Side plate for a belt track that feeds a robot's body. One design must serve both sides of the belt, and a track mounted end for end.

Datum: x along the body, y outward from its axis. The body's radius is 49 mm.

- Drive shaft at (380, 81.5), in a bearing 28 mm outside; motor housing on four M4 at 47 mm pitch circle, 45° off x.
- Idler axle, 10 mm, at (80, 81.5), adjustable ±4 mm along x by an M4 screw from the end.
- Three roller axles, held by M5 screws, at x = 155, 230, 305 and y = 74.35.
- Carrier sheet on y = 117, with M4 screws at x = 110, 230, 350.
- A guard screws on with M4 at y = 110, at x = 62 or x = 410.
- Up to 400 N outward per plate; 100 N on the guard's end.
- Twenty a year, in wet grit.

Flat 6061 bar, 8 mm thick, is milled to 348 × 60 mm. The inner edge at y = 57 stays 8 mm outside the body's radius. The outer edge at y = 117 lies on the carrier, so the outward 400 N passes straight into it and not through the screws.

Eight millimetres also leaves 2 mm of metal each side of an M4 thread in the edge. Those threads are 10 mm deep: three in the outer edge and one in each end. Tapping both ends is what lets the plate serve a reversed track.

The 28 mm bearing seat goes right through, with a lead-in on both faces, and so do the four M4 threads round it. Either face can therefore look at the belt.

The idler's slot is 18 × 10 mm, which gives the 10 mm axle its ±4 mm. A 4.5 mm hole from the end meets the slot, so the draw screw pulls in the plate's own middle plane.

The model, in OpenSCAD:

```openscad
// Lower cheek.

$fn = 96;
eps = 0.01;

BODY_D = 98;  // over the black covers
LEAD_IN = 0.5;
PITCH = [[2, 0.4], [3, 0.5], [4, 0.7], [5, 0.8], [6, 1], [8, 1.25], [10, 1.5], [12, 1.5]];
CLEAR = [[2, 2.2], [3, 3.4], [4, 4.5], [5, 5.5], [6, 6.6], [10, 11]];
PIVOT_BEARING = [15, 28, 7];
BELT_PITCH = 10;
PULLEY_TEETH = 18;
BELT_BACK = 4;
BELT_LAND = 1;
BELT_TOOTH = [[1.74, 2.5], [2.65, 0]];
SQUEEZE = 0.15;  // of the belt's rubber back on the body
IDLER_X = 80;
TRACK_L = 300;
PULLEY_R = PULLEY_TEETH * BELT_PITCH / (2 * PI);
PULLEY_Y = BODY_D / 2 + BELT_BACK + PULLEY_R - SQUEEZE;
CHEEK_T = 8;
CHEEK_X = [62, 410];
CHEEK_Y = [57, 117];
CHEEK_SCREWS = [110, 230, 350];
TENSION_SLOT = 18;  // two draw screws pull the idler's axle along these slots
ROLLERS = [155, 230, 305];
ROLLER_D = 36;
AXLE_D = 10;
ROLLER_Y = PULLEY_Y - PULLEY_R + BELT_LAND + BELT_TOOTH[0][1] + ROLLER_D / 2;
BELL_PCD = 47;
NIP_SCREW_Y = 110;

// Holes go down from a mouth at z = 0.
module drilled(d, depth) {
    translate([0, 0, -depth])
        cylinder(d = d, h = depth + eps);
}

module tapped(size, depth) {
    pitch = lookup(size, PITCH);
    drilled(size, depth);
    drilled(size - pitch, depth + 3 * pitch);
}

module lead_in(d, size = LEAD_IN) {
    translate([0, 0, -size])
        cylinder(r1 = d / 2, r2 = d / 2 + size + eps, h = size + eps);
}

module tension_slot_plan() {
    travel = TENSION_SLOT - AXLE_D;
    translate([IDLER_X, PULLEY_Y])
        hull()
            for (x = [-travel / 2, travel / 2])
                translate([x, 0])
                    circle(d = AXLE_D);
}

difference() {
    translate([CHEEK_X[0], CHEEK_Y[0], 0])
        cube([CHEEK_X[1] - CHEEK_X[0], CHEEK_Y[1] - CHEEK_Y[0], CHEEK_T]);

    translate([0, 0, -eps])
        linear_extrude(CHEEK_T + 2 * eps)
            tension_slot_plan();

    // pivot bearing, with a lead-in on both faces
    translate([IDLER_X + TRACK_L, PULLEY_Y, 0]) {
        rotate([180, 0, 0])
            lead_in(PIVOT_BEARING[1]);
        translate([0, 0, CHEEK_T]) {
            drilled(PIVOT_BEARING[1], CHEEK_T + eps);
            lead_in(PIVOT_BEARING[1]);
        }
    }

    // roller screws
    for (x = ROLLERS)
        translate([x, ROLLER_Y, CHEEK_T])
            drilled(lookup(5, CLEAR), CHEEK_T + eps);

    // bell screws
    translate([IDLER_X + TRACK_L, PULLEY_Y, CHEEK_T])
        for (angle = [45 : 90 : 315])
            rotate([0, 0, angle])
                translate([BELL_PCD / 2, 0, 0])
                    drilled(4, CHEEK_T + eps);

    // draw screw, into the tension slot
    translate([CHEEK_X[0], PULLEY_Y, CHEEK_T / 2])
        rotate([0, -90, 0])
            drilled(lookup(4, CLEAR), IDLER_X - CHEEK_X[0]);

    // threads in the top edge
    for (x = CHEEK_SCREWS)
        translate([x, CHEEK_Y[1], CHEEK_T / 2])
            rotate([-90, 0, 0])
                tapped(4, 10);

    // nip threads, in both ends of a lower cheek
    for (i = [0, 1])
        translate([CHEEK_X[i], NIP_SCREW_Y, CHEEK_T / 2])
            rotate([0, i == 0 ? -90 : 90, 0])
                tapped(4, 10);
}
```
